A hand-turned arm needs an end stop that a fitter can move without taking the arm down. Your part is the peg that stands on the fixed brake disc and meets a rubber-faced block on the turning head.

Measure from the disc's top face. The disc is 8 mm thick and has twelve Ø16.5 holes on a 102 mm radius. The head's floor passes 35 mm above it, so nothing can be lowered in from above; below the disc there is free access for tools. The bumper is Ø30, with its middle 17 mm above the disc.

A steady 100 N push at 4.2 m reach puts 4.1 kN on the peg, sideways. A fast swing gives more and will be tested. The shop makes 40 arms a year, each with one peg.

With only 35 mm over the disc, the peg has to slide in from the side and be fixed from below. So it is a plain Ø24 x 30 mm cylinder, 5 mm short of the floor above, tapped M16 right through.

An M16 x 25 screw passes the 8 mm disc and engages 17 mm. Friction carries the side load: 4.1 kN at a friction of 0.15 needs 27 kN of clamping, which an M16 screw gives with plenty in hand. The height covers nearly all of the bumper's face.

A round peg would spin while its screw is tightened, so a Ø6 cross hole takes a bar to hold it. It sits 23 mm up, which keeps it clear of the screw's end.

The peg is turned from C45 bar, since its side meets the bumper again and again, then zinc plated.

The model, in CadQuery:

```python
"""Slew peg. Its screw comes from under the disc, so it slides in and out sideways under the head"""

import cadquery as cq

BREAK = 0.6  # lead-in chamfer on every turned edge
PEG_D = 24
SLEW_PEG_L, TOMMY_D, TOMMY_Z = 30, 6, 23  # the slew's peg is tapped, and has a cross hole to hold it by

part = (
    cq.Workplane("XY")
    .circle(PEG_D / 2)
    .extrude(SLEW_PEG_L)
    .faces("<Z or >Z")
    .edges()
    .chamfer(BREAK)
    .faces(">Z")
    .workplane()
    .hole(16)
)

tommy_hole = (
    cq.Workplane("YZ", origin=(0, 0, TOMMY_Z))
    .circle(TOMMY_D / 2)
    .extrude(PEG_D, both=True)
)

result = part.cut(tommy_hole)
```
